This is one half of a track roller's rotating shell, welded oil-tight to the other half. x runs outward from the joint's middle.

- Other half: a 104 mm socket with its floor at x = -5.5 mm. Its weld edge stands at x = -1.5 mm, bevelled 30° from 106 mm to its 116 mm outside. Its oil chamber is 82 mm across.
- Bush: 52.08 mm outside, pressed in from x = 42 to 12 mm; its 57 mm flange seats at x = 42 mm.
- Face seal housing: mouth at x = 52 mm, 10 mm deep, 77.5 mm across behind a 76.6 mm lip, then narrowing at 10° a side.
- Standing collar: an 87 mm rim reaching in to x = 55 mm. Keep stones out there.
- Chain rail: x = 25.5 to 47.5 mm, 65 mm from the axis, clear for 16 mm below its surface outside.

The rail brings 15 kN, plus 10 kN outward. Surfaces should hold 50 HRC through 5 mm of wear. Yearly need: 20,000.

A 42CrMo4 drop forging suits 20,000 a year. With the parting at the flange, the half draws along its axis; turning then gives the joint and the housings.

The tread is 130 mm across and runs from x = 19.5 to 50.5 mm, leaving 3 mm beside the rail. The flange is 150 mm across. Its 10 mm height plus 5 mm of wear stays inside the 16 mm of clear depth. It is at least 12 mm thick below its rounded rim.

The spigot is 103.9 mm across and butts on the socket's floor, so it centres the halves and backs the weld. A matching 30° bevel completes the V-groove. The 82 mm chamber opens behind the 52 mm bush seat and stores oil. A 90 mm recess surrounds the collar's rim with 1.5 mm of gap.

The tread and the flange's rail side are induction-hardened after welding, 13 mm clear of the bead. I specify 52 HRC and 6 mm. C45 would probably hold 50 HRC for only 3 to 4 mm, short of the request by 1 to 2 mm, so the steel is 42CrMo4, which holds 50 HRC beyond 5 mm. It needs preheating to about 300 °C for the weld, and slow cooling after it. I ask the other half's designer for the same steel, so that both treads wear alike.

The model, in OpenSCAD:

```openscad
// Spigot half, forged in 42CrMo4.

$fn = 96;
REVOLVE_FN = 240;

FLANGE_D = 150;
TREAD_D = 130;
WAIST_D = 116;
SHELL_X = 65;
FLANGE_X = 53.5;
ROOT_X = 50.5;
TREAD_X = 19.5;
WAIST_X = 13.5;

// the girth weld's V-groove, down to the spigot
ROOT_GAP = 3;
ROOT_FACE = 1;
BEVEL = 30;

// centres the halves, butts in the socket and backs the weld
SPIGOT_D = 104;
SPIGOT_X = 5.5;
SPIGOT_PLAY = 0.1;

// oil chamber
CHAMBER_D = 82;
CHAMBER_X = 12;

// side of the shell, with room for the collar's cup
DISH_D = 126;
DISH_DEPTH = 3;
RECESS_D = 90;

SEAT_D = 52;  // for the bush

// plane of the sealing faces, gap between the housings
SEAL_X = 53.5;
SEAL_GAP = 3;

HOUSING_D = 77.5;
HOUSING_AT = 2.2;
HOUSING_LIP_D = 76.6;
HOUSING_DEPTH = 10;
HOUSING_TAPER = 10;
MOUTH_X = SEAL_X - SEAL_GAP / 2;
FLOOR_X = MOUTH_X - HOUSING_DEPTH;

function unit(v) = v / norm(v);

// Points of the arc that rounds a corner, or the corner itself if it is sharp.
function rounded(before, corner, after, radius) =
    radius == 0 ? [corner] :
    let (
        along = unit(corner - before),
        ahead = unit(after - corner),
        heading = atan2(along.y, along.x),
        turn = atan2(cross(along, ahead), along * ahead),
        side = sign(turn),
        start = corner - along * radius * tan(abs(turn) / 2),
        centre = start + side * radius * [-along.y, along.x],
        steps = max(2, ceil($fn * abs(turn) / 360))
    )
    [for (i = [0:steps])
        let (a = heading + turn * i / steps)
        centre + side * radius * [sin(a), -cos(a)]];

// The closed outline of [x, y, radius] points, with its corners rounded.
module section(outline) {
    n = len(outline);
    points = [for (p = outline) [p.x, p.y]];
    polygon([for (i = [0:n - 1])
        each rounded(points[(i + n - 1) % n], points[i], points[(i + 1) % n], outline[i][2])]);
}

// Seal housing from its mouth inward: retaining lip, then the taper that squeezes the load ring.
function housing(face, way) =
    let (small = HOUSING_D / 2 - (HOUSING_DEPTH - HOUSING_AT) * tan(HOUSING_TAPER))
    [
        [face, HOUSING_LIP_D / 2, 0.5],
        [face + way * 0.8, HOUSING_LIP_D / 2, 0.5],
        [face + way * HOUSING_AT, HOUSING_D / 2, 2],
        [face + way * HOUSING_DEPTH, small, 1]
    ];

WAIST_R = WAIST_D / 2;
SPIGOT_R = (SPIGOT_D - SPIGOT_PLAY) / 2;
SOCKET_R = SPIGOT_D / 2;
JOINT_X = ROOT_GAP / 2;

SHELL_BEVEL = [
    [JOINT_X, SOCKET_R + ROOT_FACE, 0],
    [JOINT_X + (WAIST_R - SOCKET_R - ROOT_FACE) * tan(BEVEL), WAIST_R, 0]
];
SHELL_OUTSIDE = concat(SHELL_BEVEL, [
    [WAIST_X, WAIST_R, 6],
    [TREAD_X, TREAD_D / 2, 1],
    [ROOT_X, TREAD_D / 2, 3],
    [FLANGE_X, FLANGE_D / 2, 1.5],
    [SHELL_X, FLANGE_D / 2, 2]
]);
SHELL_SIDE = [
    [SHELL_X, DISH_D / 2, 2],
    [SHELL_X - DISH_DEPTH, DISH_D / 2 - DISH_DEPTH, 2],
    [SHELL_X - DISH_DEPTH, RECESS_D / 2, 1.5],
    [MOUTH_X, RECESS_D / 2, 1.5]
];
SHELL_SEAT = [
    [FLOOR_X, SEAT_D / 2 + 0.8, 0],
    [FLOOR_X - 1.2, SEAT_D / 2, 0],
    [CHAMBER_X, SEAT_D / 2, 0]
];
SHELL_CHAMBER = [[CHAMBER_X, CHAMBER_D / 2, 6]];
SPIGOT = [
    [-SPIGOT_X, CHAMBER_D / 2, 0],
    [-SPIGOT_X, SPIGOT_R, 1],
    [JOINT_X, SPIGOT_R, 0.5]
];

module half() {
    rotate([0, 90, 0])
        rotate_extrude($fn = REVOLVE_FN)
            mirror([1, -1, 0])
                section(concat(SHELL_OUTSIDE, SHELL_SIDE, housing(MOUTH_X, -1),
                               SHELL_SEAT, SHELL_CHAMBER, SPIGOT), $fn = 96);
}

half();
```
